The face of a toy spider needs a pair of curved fangs with smaller teeth between them, in front of and below its head. Measured from the centre line, from the middle of the leg rows (y tailward) and from the floor, the piece sits on two chassis bosses at x ±7, y −46, z 6.5, with holes 2.06 mm wide and 3.4 mm deep; the chassis rim ends at z 6.4. Behind it the head's chin runs through (0,−50.8), (±10,−48.2) and (±19.8,−41), and the head's cheeks begin at y −41.3, where a ribbed hose 3.8 mm wide should seem to run on at x ±21, its top near z 18. Children handle it, so no point may be sharp; 200,000 a year.

Two fangs and two teeth as loose pieces would mean four small gluings, so all of them are one ABS injection moulding, joined by a bridge on the centre line and a 1 mm plate under the chin.

The fangs are domed plates on a 21 mm radius with a flat inner facet. Fangs, teeth and hoses are hollow from below, with walls near 1 mm for the most part, and the mould opens vertically. Two places would sink without hollows of their own: a solid bridge would be about 4 mm across between the hollows of the teeth, and over level hollows, from y −49.2 and up to z 14.8, the roofs of the hoses would reach 3 mm near the cheeks and about as much at their front ends. So the bridge has a pocket from below, 1.4 mm wide, from y −55.6 to −52 and up to z 9.5; the ridge over it is still about 1.9 mm thick at its root. The hoses' hollows start near y −51.8 and rise with the hose to about 1.5 mm under its top, where they narrow to a round crown. The points are cut off blunt at y −65.1.

Two pegs, 2 mm across and 3 mm long, drop into the chassis holes and set the position while the cement dries. The rear face stops just short of the cheeks, at y −41.6 at its foot, and leans forward by 1° for the mould. The hose relief ends there in line with the head's.

The part in build123d (millimetres):

```python
"""Fangs."""

import math
from bisect import bisect
from itertools import accumulate
from build123d import *

WALL = 1.0
DRAFT = 1.0
CORNER_R = 0.45
SIDES = (1, -1)  # left, right
FOOT_Z = 11
PLATE = 0.7
CHIN_Z = 6.5
MOUTH_Y = -41.3
HOSE_R, HOSE_PITCH = 1.9, 1.7
FANG_CENTRE, FANG_R = (7.5, -48.3, -4.2), 21
FANG = [(5.6, -55), (5.2, -59.5), (5, -65.5), (15.7, -62.5), (16.2, -60), (17.6, -58.3), (21.8, -57.2), (22.5, -50), (23.8, MOUTH_Y - 0.2), (5, MOUTH_Y - 0.2)]
FANG_FACET = ((5, -65.5, 7.3), (9.2, -56, 15.4), (5.5, -51, 15.4))  # the flat inner facet passes through these
GUM = [(0, -50.8), (5, -50.2), (10, -48.2), (14, -46.4), (17.5, -43.8), (19.8, -41), (19.8, -35), (0, -35)]  # where the fangs stand against the head
FANG_TABS = [[(5.8, -49), (6.3, -53), (10, -53.3), (11.3, -50), (9.5, -47)], [(14, -45), (14.3, -48.5), (17.5, -48), (18.5, -43)]]
FANG_RIVET = (8.7, -51.5, 1.4)
FANG_HOSE = [(18.4, -51, 15.2), (20, -48.4, 16.4), (21, -45, 17.7), (20.8, -39.8, 17.9)]
FANG_HOSE_ROOM = [(17.8, -52, 12), (18.2, -51.3, 13.6), (20, -48.4, 14.9), (20.7, -46.7, 15.7), (21, -45, 16.2), (21, -43.2, 16.2), (21, -42.9, 8.5)]  # along the top of its hollow, 1.5 under its own; both ends lie in the fang's hollow
FANG_HOSE_ROOM_W = 1  # half the hollow's width at its foot
FANG_TIP_Y = -65.1  # the points are blunt
TOOTH = [(-60.7, 0.8, 8.5, 2), (-59.7, 1.8, 12, 1.8), (-57.5, 2.7, 15.3, 1.7), (-54, 3.3, 17.2, 1.7), (-48, 3.5, 17.6, 1.8)]  # the small teeth: y, half width at the foot, height of the top, fullness (2 is an ellipse)
TOOTH_ROOM = [(-58.7, 0.6, 8, 2), (-57, 1.4, 13, 1.8), (-54, 2.1, 15.7, 1.7), (-48, 2.3, 16.2, 1.8)]
TOOTH_X = 3.8
PALATE_Y, PALATE_Z = -57.5, 13
PALATE_ROOM = (0.7, -55.6, -52, 9.5)  # the pocket under the bridge: half width, from, to, top
TONGUE = [(0, -51.2), (5, -50.6), (10, -48.6), (12, -47.7), (10, -43.8), (0, -43.8)]
FANG_PEG, FANG_PEG_R, FANG_PEG_LONG = (7, -46), 1, 3


def both(half):
    """The whole outline of which half is the left side."""
    return [*half, *((-x, y) for x, y in reversed(half) if x)]


def flipped(points, side):
    return [(side * p[0], *p[1:]) for p in points]


def outline(points):
    """A face in the XY plane that looks up."""
    turn = sum(a[0] * b[1] - a[1] * b[0] for a, b in zip(points, [*points[1:], points[0]]))
    return Face(Wire.make_polygon(points if turn > 0 else points[::-1]))


def inset(points, by):
    """The polygon with every side moved in by that much."""
    way = 1 if sum(a[0] * b[1] - a[1] * b[0] for a, b in zip(points, [*points[1:], points[0]])) > 0 else -1
    corners = []
    for a, b, c in zip([points[-1], *points], points, [*points[1:], points[0]]):
        m, n = (Vector(p[1] - q[1], q[0] - p[0]).normalized() * way for p, q in ((a, b), (b, c)))
        step = (m + n) * (by / (1 + m.dot(n)))
        corners.append((b[0] + step.X, b[1] + step.Y))
    return corners


def prism(points, z0=0, z1=60, draft=0):
    """An upright prism from z0 to z1, which narrows toward z1 by the draft."""
    far = inset(points, abs(z1 - z0) * math.tan(math.radians(draft)))
    if not draft:
        return Solid.extrude(Pos(0, 0, z0) * outline(points), (0, 0, z1 - z0))
    ring = [[(*p, z0) for p in points], [(*p, z1) for p in far]]
    walls = [Face(Wire.make_polygon([ring[0][k - 1], ring[0][k], ring[1][k], ring[1][k - 1]])) for k in range(len(points))]
    return Solid(Shell([*walls, *(Face(Wire.make_polygon(r)) for r in ring)]))


def slab(x0, x1, y0, y1, z0, z1, draft=0):
    return prism([(x0, y0), (x1, y0), (x1, y1), (x0, y1)], z0, z1, draft)


def post(x, y, r, z0, z1, draft=DRAFT):
    """A round post of radius r at z1, which widens toward z0 by the draft."""
    plane = Plane((x, y, z0), x_dir=(1, 0, 0), z_dir=(0, 0, 1 if z1 > z0 else -1))
    wide = r + abs(z1 - z0) * math.tan(math.radians(draft))
    return Solid.make_cone(wide, r, abs(z1 - z0), plane) if draft else Solid.make_cylinder(r, abs(z1 - z0), plane)


def rounded(solid, r, z):
    """The solid with every edge rounded but those that lie at the level z."""
    return solid.fillet(r, [edge for edge in solid.edges() if abs(edge.center().Z - z) > 0.01])


def between(rows, knots, at):
    """The row at a place on smooth curves that pass through the rows at their knots and never overshoot them."""
    k = min(max(bisect(knots, at) - 1, 0), len(rows) - 2)
    rate = lambda i: [(b - a) / (knots[i + 1] - knots[i]) for a, b in zip(rows[i], rows[i + 1])]
    slope = lambda i: [2 * p * q / (p + q) if p * q > 0 else 0 for p, q in zip(rate(max(i - 1, 0)), rate(min(i, len(rows) - 2)))]
    h = knots[k + 1] - knots[k]
    t = (at - knots[k]) / h
    return [(1 + 2 * t) * (1 - t) ** 2 * a + t * (1 - t) ** 2 * h * p + t * t * (3 - 2 * t) * b + t * t * (t - 1) * h * q for a, b, p, q in zip(rows[k], rows[k + 1], slope(k), slope(k + 1))]


def evenly(rows, step, sizes=3):
    """Rows at even steps, measured by their first sizes."""
    knots = [0, *accumulate(math.dist(a[:sizes], b[:sizes]) for a, b in zip(rows, rows[1:]))]
    count = max(round(knots[-1] / step), 4)
    return [between(rows, knots, knots[-1] * k / count) for k in range(count + 1)]


def arch(points):
    """A section: a spline through the points, closed by a line."""
    return Wire([Edge.make_spline([Vector(p) for p in points], parameters=list(range(len(points)))), Edge.make_line(points[-1], points[0])])


def grown(rows, by, foot=FOOT_Z):
    """The rows of a dome that is larger all round by that much."""
    middle, half = (rows[0][0] + rows[-1][0]) / 2, (rows[-1][0] - rows[0][0]) / 2
    wide, high = max(r[1] for r in rows), max(r[2] for r in rows) - foot
    return [(y + by * (y - middle) / half, w + by * w / wide, top + by * (top - foot) / high, n) for y, w, top, n in rows]


def dome(rows, by=0, relief=None, step=4, count=20, foot=FOOT_Z):
    """A smooth solid along y through the rows; relief(x, y) lifts its skin."""
    sections = []
    for y, w, top, n in evenly(grown(rows, by, foot), step):
        turns = [k * math.pi / 400 for k in range(401)]
        fine = [(w * math.copysign(abs(math.cos(t)) ** (2 / n), math.cos(t)), foot + (top - foot) * abs(math.sin(t)) ** (2 / n)) for t in turns]
        run = [0, *accumulate(math.dist(a, b) for a, b in zip(fine, fine[1:]))]
        spots = [between(fine, run, run[-1] * k / count) for k in range(count + 1)]
        sections.append(arch([(x, y, z + (relief(x, y) if relief else 0)) for x, z in spots]))
    return Solid.make_loft(sections)


def bead(x, y, top, r, z0):
    """A round head on a drafted stem that stands on z0."""
    with BuildPart() as drop:
        with BuildSketch(Plane.XZ):
            with BuildLine():
                crown = CenterArc((0, top - r), r, 3, 87)
                Polyline(crown @ 1, (0, z0), (r + (top - r - z0) * math.tan(math.radians(3)), z0), crown @ 0)
            make_face()
        revolve(axis=Axis.Z)
    return Pos(x, y) * Rot(0, 0, 17 * (x + y)) * drop.solid()


def hose(path, r, pitch, foot, taper=0):
    """A ribbed hose, moulded in relief on a web; foot is the level that the web stands on."""
    with BuildPart() as ribs:
        for k, (x, y, top) in enumerate(evenly(path, pitch)):
            add(bead(x, y, top, r - taper * k, foot - 0.1 * k))
    return ribs.solid()


def fang_body(side, by=0):
    plate = Pos(*flipped([FANG_CENTRE], side)[0]) * Rot(0, 90, 90) * Solid.make_sphere(FANG_R + by)
    a, b, c = (Vector(p) for p in flipped(FANG_FACET, side))
    facet = Plane(a, z_dir=(b - a).cross(c - a) * side).offset(by)
    return (plate & prism(inset(flipped(FANG, side), -by), CHIN_Z - 1, 20, DRAFT)).split(facet, Keep.BOTTOM)


def tooth(side, by=0):
    return Pos(side * TOOTH_X, 0) * dome(TOOTH, by, step=1.5, count=16, foot=CHIN_Z - 1)


def hose_room(side, by=0):
    """The hollow that rises into a hose, larger by that much."""
    foot, wide, turns = CHIN_Z + 1, FANG_HOSE_ROOM_W + by, [k * math.pi / 12 for k in range(13)]
    return Solid.make_loft([arch([(x + wide * math.cos(t), y, foot + (top + by - foot) * math.sin(t)) for t in turns]) for x, y, top in flipped(FANG_HOSE_ROOM, side)], ruled=True)


def fangs_room(wall):
    gum = prism(inset(both(GUM), -wall - 0.05), 0, 30, -DRAFT)
    teeth_rooms = [Pos(side * TOOTH_X, 0) * dome(TOOTH_ROOM, WALL - wall, step=1.5, count=16, foot=CHIN_Z - 1) for side in SIDES]
    hose_rooms = [hose_room(side, WALL - wall) for side in SIDES]
    more, (half, start, end, top) = WALL - wall, PALATE_ROOM
    palate_room = slab(-half - more, half + more, start - more, end + more, CHIN_Z - 1, top + more, DRAFT)
    plate_rooms = [(fang_body(side, -wall) - gum).solid() for side in SIDES]
    if wall == WALL:
        plate_rooms = [rounded(room, CORNER_R, CHIN_Z - 1) for room in plate_rooms]
        palate_room = rounded(palate_room, CORNER_R, CHIN_Z - 1)
    return [*plate_rooms, *(room - gum for room in teeth_rooms), *hose_rooms, palate_room]


with BuildPart() as fangs:
    for side in SIDES:
        add([fang_body(side), tooth(side)])
        add([(Pos(*flipped([FANG_CENTRE], side)[0]) * Rot(0, 90, 90) * Solid.make_sphere(FANG_R + PLATE)) & prism(flipped(tab, side), 9) for tab in FANG_TABS])
        x, y, r = FANG_RIVET
        add(bead(side * x, y, FANG_CENTRE[2] + FANG_R + 1.3, r, 14))
        add(hose(flipped(FANG_HOSE, side), HOSE_R, HOSE_PITCH, CHIN_Z - 0.2))
    add(slab(-2, 2, PALATE_Y, -48, CHIN_Z - 1, PALATE_Z, 12))
    for hollow in (slab(-30, 30, -70, -30, 0, CHIN_Z), slab(-30, 30, -70, FANG_TIP_Y, 0, 30), slab(-30, 30, MOUTH_Y - 0.2, -30, 0, 30, -DRAFT), prism(both(GUM), 0, 30, -0.6 * DRAFT), *fangs_room(WALL)):
        add(hollow, mode=Mode.SUBTRACT)
    add(prism(both(TONGUE), CHIN_Z, CHIN_Z + WALL))
    add([post(side * FANG_PEG[0], FANG_PEG[1], FANG_PEG_R, CHIN_Z, CHIN_Z - FANG_PEG_LONG, 0) for side in SIDES])

result = fangs.part
```
